A wearer opens the charging port of an artificial ankle every few days, often with cold fingers, and mustn't lose its closure. Zero is the outer face of a rigid frame round the port; plus is outward. The port is 11 x 7 mm with 2.5 mm corners and runs inward from there. A soft cover lies over the frame, its outside at about +4, with an opening of 13.6 x 7.3 mm in line with the port. Eight millimetres above the port's centre the cover has a 1.8 mm hole, with at least 14 mm of free depth behind its inner face, which lies at about 0 there. The closure has to keep out rain and grit, and clear the port fully for a USB plug without coming off the ankle. We ship 1,200 ankles a year.

Sealing, gripping and staying attached all suit one soft piece, so the plug is moulded in silicone.

Its inner end is 11.3 x 7.3 mm, 0.3 mm over the port each way, and goes 3 mm in. A recess of 9 x 4.6 mm leaves that end with walls of little more than 1 mm, which yield as it is pushed home. Above it the plug widens to 13.6 mm. This shoulder seats on the frame, so it can't be pushed in too far, and it fills the cover's opening.

Outside the cover, wings 21 mm long and 1.4 mm thick give a fingernail something to lift.

A short strap leads to a 1.6 mm tether in the hole above. The tether ends in a 2.8 mm barb that squeezes through the 1.8 mm hole once and then holds. It is long enough to let the plug out by 10 mm, clear of the cover, where it swings aside for the USB plug.

CAD program (CadQuery, mm):

```python
"""Port plug. Its shoulder seats on the shell's frame, and a fingernail gets under its wings. Pulled out, it swings aside on its tether.

The frame's outer face, the brief's zero, is at z = 15.5 here; +z is outward, +y is up, and x = y = 0 is the port's centre."""

import cadquery as cq

SHELL_WALL = 1.5
SHELL_BACK = 14
PORT_Y, PORT_W, PORT_H, PORT_R, FRAME_W, FRAME_TOP = 18, 11, 7, 2.5, 1.3, 15.5  # for a USB micro-B plug
PLUG_GRIP = 0.3
PLUG_TOP = 21.3
WING_SPAN = 21
WING_T = 1.4
STRAP_W = 3
TETHER_Y, TETHER_D, TETHER_BARB_D, TETHER_BARB_Z, TETHER_BARB_L = 26, 1.6, 2.8, 5.2, 2

start, height, wings = SHELL_BACK - SHELL_WALL, PORT_H + PLUG_GRIP, PLUG_TOP - WING_T

plug = (
    cq.Workplane("XY", origin=(0, 0, start))
    .rect(PORT_W + PLUG_GRIP, height)
    .extrude(FRAME_TOP - start)
    .edges("|Z")
    .fillet(PORT_R)
    .faces("<Z")
    .edges()
    .chamfer(0.3)
)

shoulder = (
    cq.Workplane("XY", origin=(0, 0, FRAME_TOP))
    .rect(PORT_W + 2 * FRAME_W, height)
    .extrude(wings - FRAME_TOP)
    .edges("|Z")
    .fillet(PORT_R)
)

wing = (
    cq.Workplane("XY", origin=(0, 0, wings))
    .slot2D(WING_SPAN, height + 1)
    .extrude(WING_T)
    .center(0, (TETHER_Y - PORT_Y) / 2)
    .slot2D(TETHER_Y - PORT_Y + STRAP_W, STRAP_W, 90)
    .extrude(WING_T)
    .faces(">Z")
    .edges()
    .fillet(0.6)
)

tether = (
    cq.Workplane("XZ", origin=(0, TETHER_Y - PORT_Y, 0))
    .polyline(
        [
            (0, TETHER_BARB_Z - TETHER_BARB_L),
            (TETHER_D / 2 - 0.2, TETHER_BARB_Z - TETHER_BARB_L),
            (TETHER_BARB_D / 2, TETHER_BARB_Z),
            (TETHER_D / 2, TETHER_BARB_Z),
            (TETHER_D / 2, wings),
            (0, wings),
        ]
    )
    .close()
    .revolve(360, (0, 0), (0, 1))
)

pocket = (
    cq.Workplane("XY", origin=(0, 0, start))
    .rect(PORT_W - 2, PORT_H - 2.4)
    .extrude(PLUG_TOP - start - 2)
    .edges("|Z")
    .fillet(1)
)

result = plug.union(shoulder).union(wing).union(tether).cut(pocket)
```
